4,000 times a year, a rotary ball screw nut has to be held above a robot arm's frame, exactly in line with a second nut below. From the shaft's axis and the frame's post tops, M4 threads stand at (7, ±37) and (29, ±41) mm and 4 mm dowels at (21.5, ±40), projecting 5 mm; the nut's bearing has a 48 mm body that reaches down to z −1 and a 64 mm flange, 6 mm thick, with its underside at z 8 and six M4 clearance holes on a 56 mm circle. A sheet stay that steadies a panel bolts on upright at x 34, with two M4 screws at y ±11, z 4. The drive can thrust 375 N along the shaft at its peak, and its belt pulls 67 N sideways.

The nut's flange sits 8 mm above the posts, so the part can be one flat 8 mm plate. S235 is laser cut to outline, finished on the mill and zinc plated.

Alignment comes from the dowels and not from the screws, which have 4.5 mm clearance holes. The 48 mm seat and both dowel holes are machined in one set-up. The dowel holes are blind, 5.5 mm deep for 5 mm of pin, so the plate shuts the pins in.

A 68 mm round body carries the bearing's flange, with ears out to the four posts. The six nut threads go right through. M4x12 screws leave 6 mm in the plate after the flange.

The thickness also lets the stay bolt straight to the plate's edge: an M4 thread in the middle of 8 mm keeps 2 mm of steel on each side. Those two holes are made in a jig.

CAD program (CadQuery, mm):

```python
"""Nut holder. Two dowels, which its blind holes shut in, put its seat on the spline nut's axis."""

import cadquery as cq

PITCH = {3: 0.5, 4: 0.7, 8: 1.25}  # ISO coarse threads
FIT = 0.02  # the dowel holes are reamed this much over the pins' nominal size
REAM_STOCK = 0.2


def both(*points):
    """The points and their mirror images in the robot's middle plane."""
    return [(x, side * y) for x, y in points for side in (1, -1)]


def closed(half):
    """A whole outline from its half on +y."""
    return [*half, *[(x, -y) for x, y in half[::-1] if y]]


LINK_2 = 175
NUT_RING_D = 48
NUT_PCD = 56
NUT_POSTS = both((-168 + LINK_2, 37), (-146 + LINK_2, 41))
NUT_DOWELS = both((-153.5 + LINK_2, 40))
PIN_D = 4
PIN_L = 12
PIN_DEPTH = 7
NUT_HOLDER_T, NUT_HOLDER_D, NUT_HOLDER_EAR, STAY_Y = 8, 68, 10, 11
POST_SCREW_D = 4.5
TAP_D = 4
STAY_TAP_DEPTH = 7.5
DOWEL_D = PIN_D + FIT
DOWEL_DEPTH = PIN_L - PIN_DEPTH + 0.5


def tap_drill(d, depth):
    """Diameter and depth of the hole under a blind thread."""
    return d - PITCH[d], depth + 3 * PITCH[d]


def nut_holder_outline():
    (x0, y0), (x1, y1) = NUT_POSTS[::2]
    ear = NUT_HOLDER_EAR / 2
    points = closed([(x1 + ear, y1 + ear), (x0 - ear, y0 + ear - 1), (x0 - ear - 12, NUT_HOLDER_D / 2 - 8)])
    return (
        cq.Sketch()
        .polygon([*points, points[0]])
        .vertices("not <X")
        .fillet(ear)
        .reset()
        .circle(NUT_HOLDER_D / 2)
        .circle(NUT_RING_D / 2, mode="s")
        .clean()
    )


holder = cq.Workplane("XY").placeSketch(nut_holder_outline()).extrude(NUT_HOLDER_T)

# Post screws and nut screws
holder = (
    holder.copyWorkplane(cq.Workplane("XY", origin=(0, 0, NUT_HOLDER_T)))
    .pushPoints(NUT_POSTS)
    .hole(POST_SCREW_D)
    .polarArray(NUT_PCD / 2, 0, 360, 6)
    .hole(TAP_D)
)

# Dowels, from below
holder = (
    holder.copyWorkplane(cq.Workplane("XY"))
    .pushPoints(NUT_DOWELS)
    .circle(DOWEL_D / 2)
    .cutBlind(DOWEL_DEPTH)
    .pushPoints(NUT_DOWELS)
    .circle(round(DOWEL_D - REAM_STOCK, 1) / 2)
    .cutBlind(DOWEL_DEPTH + 1)
)

# Stay screws, in the flat edge
stays = [(STAY_Y, 0), (-STAY_Y, 0)]
holder = (
    holder.copyWorkplane(cq.Workplane("YZ", origin=(NUT_HOLDER_D / 2, 0, NUT_HOLDER_T / 2)))
    .pushPoints(stays)
    .hole(TAP_D, STAY_TAP_DEPTH)
    .pushPoints(stays)
    .hole(*tap_drill(TAP_D, STAY_TAP_DEPTH))
)

result = holder
```
